- Turns the left wing's tip up into its winglet, and lets the winglet come off.
- Datum: leading edge of the wing's tip section, measured aft; heights from its chord plane.
- Wing end: chord 240 mm. In its rib are holes for two 4 mm pins at 37.8 and 137.8 mm, and an M4 nut at 71.8 mm, all 3 mm up.
- A 2 mm hinge wire in the chord plane ends 5.1 mm outside the wing, and must be kept from sliding out. It runs aslant: its axis lies 193 mm aft at the joint and 195 mm aft at its end.
- Winglet end: chord 231 mm, nose 27.8 mm aft, standing 88° to the wing. Its 0.8 mm skins and a 3 mm thick spar at 32% of the chord attach here. It is swept and tapered: 345 mm further up, the chord is 105 mm and the nose 307.8 mm aft, so the spar leans 35° aft.
- Load: 22 N sideways, about 150 mm up the winglet.
- Smooth outside; light. 300 a year.

Two different wing sections have to blend round an 88° bend. I sinter the elbow in PA12, hollow, with 2 mm walls and a 24 mm bend radius. The powder leaves through the open spigot.

That spigot reaches 30 mm into the winglet, set in 0.9 mm for skin and adhesive. A 3.3 mm socket in it grips the spar's foot, so the side load reaches the elbow through spar and skins together.

At the wing end, solid bosses 10 mm in diameter surround the fixings. The pins sit 9 mm deep. The M4 screw's head bears 8 mm out from the joint, and an 8 mm passage lets the key in from outside; one screw frees the winglet.

A pocket 5.8 mm deep covers the end of the hinge wire with 0.7 mm to spare. With the elbow off, the wire can be drawn out.

CAD program (CadQuery, mm):

```python
"""Left elbow. x forward, y out along the span, z up from the chord plane.

The origin is the wing's apex; the brief's datum, the tip's leading edge, lies at (-700.2, 1345, 0)."""

import math
import cadquery as cq

GLUE = 0.1  # bond line under a skin
PLY = 3
PIN_PLAY = 0.1  # a side, round a pin in printed nylon
SLOT_PLAY = 0.3  # across the socket, for the spar that is bonded into it
SWEEP = 27.5
ROOT_CHORD, TIP_CHORD = 405, 240
TIP = 1345
SKIN = 0.8
FOIL_X = (0, 0, 0.10, 0.36, 0.62, 0.82, 1)  # Bezier poles of the reflexed section, in chords
FOIL_Z = {1: (0, 0.036, 0.084, 0.094, 0.038, 0.003, 0), -1: (0, 0.036, 0.028, 0.040, 0.039, 0.010, 0)}
POLE_AFT = (1.1, 1.1, 0.5, 0, 0, 0, 0)  # how far each pole moves aft for 1 mm of wall
HINGE = 0.805
ELEVON_START = 867
HINGE_PIN = 2
HINGE_WIRE = (-1, 524)  # its ends: it stands out of the tip rib, for pliers
ELBOW_RADIUS, ELBOW_TURN, ELBOW_WALL = 24, 88, 2
WINGLET_HIGH, WINGLET_SKIN, WINGLET_SPIGOT = 345, 0.8, 30
WINGLET_NOSE, WINGLET_CHORD = (-728, -1008), (231, 105)  # at the root and at the top
WINGLET_Z = (0, 0.019, 0.040, 0.044, 0.028, 0.013, 0)
WINGLET_SPAR = 0.32
WINGLET_SPAR_Y = (1.5, 250)
TIP_PINS, TIP_SCREW_X, TIP_PIN_Z = (-738, -838), -772, 3


def tan(angle):
    return math.tan(math.radians(angle))


def cos(angle):
    return math.cos(math.radians(angle))


CLEAR = {2: 2.4, 2.5: 2.9, 3: 3.4, 4: 4.5}


def nose_x(s):
    return -s * tan(SWEEP)


def chord(s):
    return ROOT_CHORD + (TIP_CHORD - ROOT_CHORD) * s / TIP


def line_x(part, s):
    return nose_x(s) - part * chord(s)


def line_sweep(part):
    return math.degrees(math.atan((line_x(part, 0) - line_x(part, TIP)) / TIP))


def poles(nose, length, heights, edge, inset):
    """One side of a section, inset from the outside; edge is half the trailing edge."""
    return [
        (nose - length * a - inset * aft, length * b + edge * a - inset * (k > 0))
        for k, (a, b, aft) in enumerate(zip(FOIL_X, heights, POLE_AFT))
    ]


def wing_poles(s, side, inset, wall):
    return [(x, s, side * z) for x, z in poles(nose_x(s), chord(s), FOIL_Z[side], wall, inset)]


def bezier(points, u, axis):
    return sum(math.comb(6, k) * u**k * (1 - u) ** (6 - k) * p[axis] for k, p in enumerate(points))


def full_section(upper, lower, ends=None):
    """A closed section; with ends, only the part between those two curve parameters."""
    if ends:
        curves = []
        for points in (upper, lower):
            steps = [ends[0] + (ends[1] - ends[0]) * k / 10 for k in range(11)]
            through = [cq.Vector(*(bezier(points, u, axis) for axis in range(3))) for u in steps]
            curves.append(cq.Edge.makeSpline(through, parameters=list(range(11))))
    else:
        curves = [cq.Edge.makeBezier([cq.Vector(*p) for p in points]) for points in (upper, lower)]
    top, bottom = curves
    lines = [cq.Edge.makeLine(top.endPoint(), bottom.endPoint())]
    if ends:
        lines = [cq.Edge.makeLine(top.startPoint(), bottom.startPoint()), *lines]
    return cq.Wire.assembleEdges([*curves, *lines])


HINGE_SWEEP = line_sweep(HINGE)


def bend_place(turn):
    """A section's place on the elbow: y runs on along the bend, z is the wing's upper side."""
    return cq.Location((0, TIP, ELBOW_RADIUS), (1, 0, 0), turn) * cq.Location((0, 0, -ELBOW_RADIUS))


def winglet_poles(y, side, inset):
    nose, length = (a + (b - a) * y / WINGLET_HIGH for a, b in (WINGLET_NOSE, WINGLET_CHORD))
    return [(x, y, side * z) for x, z in poles(nose, length, WINGLET_Z, WINGLET_SKIN, inset)]


def winglet_inside(y0, y1, inset, ends):
    sections = [full_section(*(winglet_poles(y, side, inset) for side in (1, -1)), ends) for y in (y0, y1)]
    return cq.Solid.makeLoft(sections, True)


def elbow_section(t, inset, ends=None):
    place = bend_place(ELBOW_TURN * t)
    sides = []
    for side in (1, -1):
        pairs = zip(wing_poles(TIP, side, inset, SKIN), winglet_poles(0, side, inset))
        blend = [[a + (b - a) * t for a, b in zip(p, q)] for p, q in pairs]
        sides.append([(place * cq.Location(cq.Vector(x, 0, z))).toTuple()[0] for x, _, z in blend])
    return full_section(*sides, ends)


def winglet_spar_x(y):
    return sum((a + (b - a) * y / WINGLET_HIGH) * f for (a, b), f in ((WINGLET_NOSE, 1), (WINGLET_CHORD, -WINGLET_SPAR)))


WINGLET_SPAR_RUN = cq.Vector(
    winglet_spar_x(WINGLET_SPAR_Y[1]) - winglet_spar_x(WINGLET_SPAR_Y[0]), WINGLET_SPAR_Y[1] - WINGLET_SPAR_Y[0], 0
)
WINGLET_WEB = cq.Location(
    cq.Plane(
        origin=(winglet_spar_x(WINGLET_SPAR_Y[0]), WINGLET_SPAR_Y[0], 0),
        xDir=WINGLET_SPAR_RUN,
        normal=cq.Vector(WINGLET_SPAR_RUN.y, -WINGLET_SPAR_RUN.x, 0),
    )
)
TIP_SEAT = 8  # the tip screw's head bears this far out
WIRE_POCKET = ELEVON_START + HINGE_WIRE[1] * cos(HINGE_SWEEP) + HINGE_PIN / 2 - TIP


def make_left_elbow():
    spigot = WINGLET_SKIN + GLUE
    winglet = bend_place(ELBOW_TURN)
    spar = cq.Plane(winglet * WINGLET_WEB)
    tip = cq.Workplane("XZ", origin=(0, TIP, 0))  # outboard is its negative side
    pins = [(x, TIP_PIN_Z) for x in TIP_PINS]
    screw = (TIP_SCREW_X, TIP_PIN_Z)

    elbow = cq.Workplane(obj=cq.Solid.makeLoft([elbow_section(k / 6, 0) for k in range(7)])).union(
        cq.Workplane(obj=winglet_inside(0, WINGLET_SPIGOT, spigot, (0.1, 0.85)).moved(winglet))
    )

    # hollow, with a way out for the powder through the spigot
    bend = cq.Solid.makeLoft([elbow_section(0.08 + 0.87 * k / 6, ELBOW_WALL, (0.14, 0.8)) for k in range(7)])
    outlet = winglet_inside(-4, WINGLET_SPIGOT + 1, spigot + ELBOW_WALL, (0.24, 0.76)).moved(winglet)
    hollow = (
        cq.Workplane(obj=bend)
        .union(cq.Workplane(obj=outlet))
        .cut(tip.pushPoints([*pins, screw]).circle(5).extrude(-11))
        .cut(cq.Workplane(spar).box(2 * WINGLET_SPIGOT + 20, 30, PLY + SLOT_PLAY + 2 * ELBOW_WALL))
    )
    elbow = elbow.cut(hollow)

    # socket for the spar
    socket = (
        cq.Workplane(spar)
        .pushPoints([(-GLUE, 0)])
        .box(2 * WINGLET_SPIGOT, 30, PLY + SLOT_PLAY, centered=(False, True, True))
    )
    elbow = elbow.cut(socket)

    # for the end of the hinge wire
    elbow = elbow.cut(
        tip.pushPoints([(line_x(HINGE, TIP) - 1.4, 0)]).rect(7, HINGE_PIN + 0.6).extrude(-WIRE_POCKET)
    )

    # pins, then the screw and the way in for its head
    elbow = elbow.cut(tip.pushPoints(pins).circle(2 + PIN_PLAY).extrude(-9))
    elbow = elbow.cut(tip.pushPoints([screw]).circle(CLEAR[4] / 2).extrude(-TIP_SEAT))
    return elbow.cut(
        tip.workplane(offset=-TIP_SEAT).pushPoints([screw]).circle(4).extrude(TIP_SEAT - 40)
    )


result = make_left_elbow()
```
